Cover the fan at the rear of a router spindle and steer its air. The motor body ends in a flat face, 82 mm wide and 93 mm high, with 2.5 mm corners and a channel, 33 mm wide and 1 mm deep, down the middle of each side. It has M4 threads at 15 mm to either side and 39.5 mm above and below the axis, for 12 mm long screws. Behind that face a 56 mm fan turns from 9 to 29 mm. Its blades are hollowed towards the axis: their rear edges slope from 29 mm behind the face at 46 mm across to 21.5 mm at 21 mm across. It draws about 12 l/s in along the axis and throws it outward; the air must then turn forwards into ducts in the body's four corners. No finger may reach the fan. The shop is dusty, at 35 °C, and the cover gets knocked. It may reach 60 mm behind the face. Plan for 3,000 a year.

A shell with a grille, bosses and a shaped inside would take many cuts or welds in metal; moulded, it is one shot. PA6-GF30 is tough enough for knocks. Walls are 2.5 mm, thinner round the screw wells, and everything draws along the axis: the sides lean 6.5° and the top and bottom 2.5°.

The outline starts 0.5 mm inside the body's edge, so small errors don't show as an overhang, and it carries on the side channels. The back is domed, about 36 mm deep. Its grille is sunk, with a 34 mm inlet crossed by 1.8 mm bars at 7 mm pitch. The gaps are 5.2 mm, and 5.4 mm at the bars' outer faces. A fingertip can enter a little way, so ISO 13857 asks for 10 mm to the danger behind such slots; the hollowed blades lie 10.5 mm below the bars' faces at the inlet's edge, and deeper further in. Round the inlet the back wall comes within 2.3 mm of the fan, so that little air slips back.

The screws sit in 8 mm wells on a 3 mm floor, so ordinary 12 mm screws reach 9 mm into the body. The wells' own walls are about 1.8 mm, and between each well and the outside the wall thins to 1.1 mm at the rim. A hard knock may chip it there, but the screws clamp the floor, not the rim.

The model, in FreeCAD:

```python
"""Fan cover."""

import math
import FreeCAD as App
import Part
from FreeCAD import Vector

WIDTH = 82
HEIGHT = 93
CORNER = 2.5
CHANNEL, CHANNEL_DEEP = 33, 1
END_HOLES = (30, 79)  # pitch of the cover's screws, across and up
CLEAR = {4: 4.5, 5: 5.5}
WALL, DOME_R, DOME_TOP, COVER_STEP = 2.5, 168, 38.4, 0.5
SIDE_LEAN, TOP_LEAN, CHANNEL_LEAN = 6.5, 2.5, 11
GRILLE_D, GRILLE_TOP, GRILLE_FLOOR, INLET = 55, 36, 33.8, 34
GRILLE_BARS, GRILLE_PITCH, GRILLE_BAR, GRILLE_EYE = 6, 7, 1.8, (5.5, 9.5)
WELL_D, WELL_FLOOR = 8, 3


def turned(profile, seam=90):
    """Revolves a list of (diameter, z) about Z, with the seam at the given angle."""
    points = [Vector(d / 2, 0, z) for d, z in profile]
    face = Part.Face(Part.makePolygon(points + points[:1]))
    return face.revolve(Vector(0, 0, 0), Vector(0, 0, 1), 360).rotated(Vector(0, 0, 0), Vector(0, 0, 1), seam)


def end_holes():
    x, y = END_HOLES[0] / 2, END_HOLES[1] / 2
    return [Vector(-x, -y, 0), Vector(-x, y, 0), Vector(x, -y, 0), Vector(x, y, 0)]


def rounded_wire(corners):
    """Closed wire through square corners, given as (point, radius)."""
    edges, ends = [], []
    for i, (point, radius) in enumerate(corners):
        back = (corners[i - 1][0] - point).normalize()
        ahead = (corners[(i + 1) % len(corners)][0] - point).normalize()
        start, end = point + back * radius, point + ahead * radius
        middle = point + (back + ahead) * (radius * (1 - math.sqrt(0.5)))
        ends.append((start, middle, end, radius))
    for i, (start, middle, end, radius) in enumerate(ends):
        if radius:
            edges.append(Part.Arc(start, middle, end).toShape())
        edges.append(Part.LineSegment(end, ends[(i + 1) % len(ends)][0]).toShape())
    return Part.Wire(edges)


def cover_section(z, inset):
    lean = lambda angle: z * math.tan(math.radians(angle))
    half = WIDTH / 2 - COVER_STEP - inset
    side = half - lean(SIDE_LEAN)
    end = HEIGHT / 2 - (COVER_STEP + inset + lean(TOP_LEAN))
    floor = half - CHANNEL_DEEP - lean(CHANNEL_LEAN)
    edge = (CHANNEL - 0.6) / 2 + inset + lean(1)
    corner = 1 if inset else CORNER
    outer, inner = (0.7, 0) if inset else (0, 0.7)
    right = [
        (side, -end, corner),
        (side, -edge, outer),
        (floor, -edge, inner),
        (floor, edge, inner),
        (side, edge, outer),
        (side, end, corner),
    ]
    left = [(-x, -y, r) for x, y, r in right]
    return rounded_wire([(Vector(x, y, z), r) for x, y, r in right + left])


def cover_block(inset=0):
    sections = [cover_section(z, inset) for z in (0, DOME_TOP + 1)]
    block = Part.makeLoft(sections, True, True)
    dome = Part.makeSphere(DOME_R - inset)
    dome.Placement = App.Placement(Vector(0, 0, DOME_TOP - DOME_R), App.Rotation(Vector(0, 1, 0), 90))
    block = block.common(dome).Solids[0]
    rim = [e for f in block.Faces if isinstance(f.Surface, Part.Sphere) for e in f.Edges]
    return block.makeFillet(0.6 if inset else 0.8, rim)


def cover_room():
    """The hollow of the cover, less the screw bosses and the plateau under the grille."""
    room, under = cover_block(WALL), GRILLE_FLOOR - WALL
    room = room.cut(turned([(0, under), (GRILLE_D + 3, under), (GRILLE_D + 13, DOME_TOP), (0, DOME_TOP)]))
    for place in end_holes():
        # the seam of each boss lies in the end wall
        boss = turned([(0, 0), (WELL_D + 3, 0), (WELL_D + 4, DOME_TOP), (0, DOME_TOP)], math.copysign(90, place.y))
        room = room.cut(boss.translated(place))
    return room


def cover_outside():
    """The cover as if solid, with its grille and screw wells."""
    block, under = cover_block(), GRILLE_FLOOR - WALL

    # grille bars and eye, the seams of the eye lie inside a bar
    length, wide = GRILLE_D + 2, GRILLE_BAR / 2
    narrow = wide - (GRILLE_TOP - under) * math.tan(math.radians(1.5))
    bars = []
    for i in range(GRILLE_BARS):
        y = (i - (GRILLE_BARS - 1) / 2) * GRILLE_PITCH
        points = [
            Vector(-length / 2, y - wide, under),
            Vector(-length / 2, y + wide, under),
            Vector(-length / 2, y + narrow, GRILLE_TOP),
            Vector(-length / 2, y - narrow, GRILLE_TOP),
        ]
        bars.append(Part.Face(Part.makePolygon(points + points[:1])).extrude(Vector(length, 0, 0)))
    eye = turned([(0, under), (GRILLE_EYE[1], under), (GRILLE_EYE[1] - 0.3, GRILLE_TOP), (0, GRILLE_TOP)], 45)
    eye = eye.cut(turned([(0, under), (GRILLE_EYE[0], under), (GRILLE_EYE[0] + 0.3, GRILLE_TOP), (0, GRILLE_TOP)]))
    grille = eye.multiFuse(bars).removeSplitter()

    openings = turned([(0, under), (INLET, under), (INLET + 0.2, GRILLE_FLOOR), (GRILLE_D - 0.2, GRILLE_FLOOR), (GRILLE_D + 0.2, DOME_TOP), (0, DOME_TOP)])
    outside = block.cut(openings.cut(grille))
    well = turned([(0, 0), (CLEAR[4], 0), (CLEAR[4] + 0.1, WELL_FLOOR), (WELL_D - 0.6, WELL_FLOOR), (WELL_D + 0.1, DOME_TOP), (0, DOME_TOP)])
    for place in end_holes():
        outside = outside.cut(well.translated(place))
    return outside


outside, room = cover_outside(), cover_room()
result = outside.cut(room)
Part.show(result)
```
